The canopy closes the battery bay of a hand-launched drone and continues the fuselage's skin. Customers lift it off at every battery change, with a fingertip under its right edge, in sun and grit. With X aft from the nose and Z up from the belly, in mm, the opening's lower edge runs straight from X 86, Z 73 to X 311, Z 89; its front edge curves up through X 58, Z 89, and its rear edge through X 354, Z 112 to X 372 at the crown. The fuselage is 96 wide with its crown at Z 99 at X 80, 114 and 119 at X 140, 128 and 139 at X 220, and 136 and 152 at X 300, always widest at 47% of its height. A flat, stiff frame with the catches is glued inside along the lower edge, and the rebate round the opening is made as deep as the canopy is thick. 600 are needed a year.

It has to be light, flush and tough enough for daily handling, and the frame already gives it stiffness. So a thin shell will do: PETG, 0.8 mm thick once formed over one tool, and routed to its outline. The shell has about 1.45 times the area of its plan, and the sheet thins as it stretches, so it starts 1.2 mm thick and ends at 1.2 / 1.45 = 0.83 mm on average; 0.8 mm sheet would end at about 0.55 mm. At 600 a year that avoids a closed mould for a shell 313 mm long and 135 wide.

The shape follows the fuselage's skin. Its lower edge lies 15 to 23 mm above the fuselage's widest line, so the sides lean inwards all the way up and the sheet lifts straight off the tool. I keep each end 0.4 mm short of the opening and raise the lower edge by 0.4, so that the canopy drops in without rubbing. A line 1.4 mm wide crosses the front. It is only 0.3 mm deep, which leaves 0.5 mm of sheet under it. The router cuts it after forming, because one tool can't form a groove in the outside and leave the inside smooth.

CAD program (build123d, mm):

```python
"""Canopy."""

import math
from bisect import bisect
from functools import cache
from itertools import accumulate
from build123d import *

SEAM = 1.4
FUSELAGE = [(0.2, 3, 36, 42, 2, 2), (4, 14, 28, 54, 2, 2), (15, 26, 20, 67, 2, 2.1), (40, 38, 12, 82, 2.1, 2.4),
            (80, 48, 5, 99, 2.2, 2.6), (140, 57, 1, 119, 2.3, 2.6), (220, 64, 0, 139, 2.3, 2.6), (300, 68, 3, 152, 2.4, 2.6),
            (380, 69, 6, 158, 2.6, 2.6), (470, 68, 9, 157, 3, 2.6), (560, 65, 13, 151, 3.1, 2.6), (660, 59, 16, 140, 3, 2.6),
            (760, 52, 21, 133, 2.6, 2.6), (880, 42, 32, 131, 2.3, 2.6), (1000, 33, 47, 129, 2.3, 2.6), (1100, 25, 63, 126, 2.3, 2.6),
            (1180, 19, 75, 121, 2.3, 2.5), (1230, 13, 84, 115, 2.2, 2.3), (1258, 6, 94, 110, 2, 2)]
LENGTH = FUSELAGE[-1][0]
WIDEST = 0.47  # height of the widest line, as a share of the depth
CANOPY_T, CANOPY_GAP = 0.8, 0.4
SILL_X, SILL_Z, SILL_RISE = 100, 74, 4
CANOPY_NOSE = [(53, 110), (58, 89), (66, 78)]  # x, z of its front edge, down to the sill
CANOPY_TAIL = [(338, 96), (354, 112), (367, 131), (372, 148), (370, 170)]  # x, z of its rear edge, up from the sill
CANOPY_SILL = (-14, 212)  # the straight of its lower edge, along the sill
CANOPY_SEAM, CANOPY_SEAM_DEPTH = [(139, 74), (80, 109)], 0.3  # x, z of the line across its front
SILL = Pos(SILL_X, 0, SILL_Z) * Rot(0, -SILL_RISE, 0)


def blend(rows, x, ease=float):
    """The row at x, on a smooth curve that passes through the rows and never overshoots them."""
    keys = [ease(r[0]) for r in rows]
    k = min(max(bisect(keys, ease(x)) - 1, 0), len(rows) - 2)
    h = keys[k + 1] - keys[k]
    t = (ease(x) - keys[k]) / h

    def slope(j, i):
        p, q = ((rows[m + 1][i] - rows[m][i]) / (keys[m + 1] - keys[m]) for m in (max(j - 1, 0), min(j, len(rows) - 2)))
        return 2 * p * q / (p + q) if p * q > 0 else 0

    return (x, *((1 + 2 * t) * (1 - t) ** 2 * rows[k][i] + t * (1 - t) ** 2 * h * slope(k, i)
                 + t * t * (3 - 2 * t) * rows[k + 1][i] + t * t * (t - 1) * h * slope(k + 1, i) for i in range(1, len(rows[0]))))


def steps(a, b, count):
    return [a + (b - a) * k / count for k in range(count + 1)]


def oval(half, low, high, full_up, full_down):
    """Points (y, z) round a pod's section, from its right side over the crown."""
    mid, points = low + (high - low) * WIDEST, []
    for turn in steps(0, 2 * math.pi, 16)[:-1]:
        c, s = math.cos(turn), math.sin(turn)
        n, rise = (full_up, high - mid) if s > 0 else (full_down, mid - low)
        r = (abs(c) ** n + abs(s) ** n) ** (-1 / n)
        points.append((half * r * c, mid + rise * r * s))
    return points


def ring(points):
    return Wire([Edge.make_spline([Vector(p) for p in points], periodic=True, parameters=list(range(len(points) + 1)))])


def lofted(section, outline, start, end, count):
    """A loft through sections that lie evenly along its surface, so that it doesn't ripple. section(s) gives the points at s."""
    fine = [start + (end - start) * (1 - math.cos(t)) / 2 for t in steps(0, math.pi, 150)]
    rows = [section(s) for s in fine]
    run = [0, *accumulate(sum(map(math.dist, a, b)) for a, b in zip(rows, rows[1:]))]
    stations = [blend(list(zip(run, fine)), r)[1] for r in steps(0, run[-1], count)[1:-1]]
    return Solid.make_loft([outline(section(s)) for s in (start, *stations, end)])


def pod(row, start, end, count, y=0):
    return lofted(lambda x: [(x, y + a, b) for a, b in oval(*row(x)[1:])], ring, start, end, count)


def fuselage_row(x, inset=0.0):
    """The fuselage's row at x, inset under its skin."""
    row, ahead = (blend(FUSELAGE, v, math.sqrt) for v in (x, x + 0.5))
    half, low, high = (row[i] + way * inset * math.hypot(1, 2 * (ahead[i] - row[i])) for i, way in ((1, -1), (2, 1), (3, -1)))
    return x, half, low, high, *row[4:]


@cache
def fuselage_skin():
    return pod(fuselage_row, FUSELAGE[0][0], LENGTH, 48)


@cache
def fuselage_layer(inset, start, end):
    return pod(lambda x: fuselage_row(x, inset), start, end, max(4, round((end - start) / 30)))


def outline(plane, points):
    """A flat face with these corners, looking along the plane's normal."""
    area = sum(a[0] * b[1] - a[1] * b[0] for a, b in zip(points, [*points[1:], points[0]]))
    return plane * Face(Wire.make_polygon([tuple(p) for p in (points if area > 0 else points[::-1])]))


def at(frame, x=0, y=0, z=0):
    return (frame * Pos(x, y, z)).position


def side_view(frame, points):
    """Points (x, z) of a tilted frame, seen from the side."""
    return [((p := at(frame, x, 0, z)).X, p.Z) for x, z in points]


def band(start, end):
    """The corners of a straight panel line."""
    side = (Vector(end) - Vector(start)).normalized().cross(Vector(0, 0, SEAM / 2))
    return [(x + way * side.X, z + way * side.Y) for (x, z), way in ((start, 1), (end, 1), (end, -1), (start, -1))]


def canopy_outline(inset=0.0, lift=0.0):
    """The canopy from the side, its ends inset and its lower edge lifted."""
    front, rear = side_view(SILL, [(CANOPY_SILL[0] + inset, lift), (CANOPY_SILL[1] - inset, lift)])
    nose, tail = [(x + inset, z) for x, z in CANOPY_NOSE], [(x - inset, z) for x, z in CANOPY_TAIL]
    along = Vector(rear) - Vector(front)
    with BuildSketch() as side:
        with BuildLine():
            Spline(*nose, front, tangents=[Vector(nose[1]) - Vector(nose[0]), along])
            Line(front, rear)
            Spline(rear, *tail, tangents=[along, Vector(tail[-1]) - Vector(tail[-2])])
            Polyline(tail[-1], (nose[0][0], tail[-1][1]), nose[0])
        make_face()
    return side.sketch


@cache
def under_skin():
    return fuselage_layer(CANOPY_T, 30, 880)


def canopy_seam(depth):
    with BuildPart() as line:
        extrude(outline(Plane.XZ, band(*CANOPY_SEAM)), amount=100, both=True)
        add(fuselage_layer(depth, 50, 200), mode=Mode.SUBTRACT)
    return line.part


with BuildPart() as canopy:
    extrude(Plane.XZ * canopy_outline(CANOPY_GAP, CANOPY_GAP), amount=100, both=True)
    add(fuselage_skin(), mode=Mode.INTERSECT)
    add(under_skin(), mode=Mode.SUBTRACT)
    add(canopy_seam(CANOPY_SEAM_DEPTH), mode=Mode.SUBTRACT)
with BuildPart() as upright:  # its own frame is the sill's
    add(SILL.inverse() * canopy.part)

result = upright.part
```
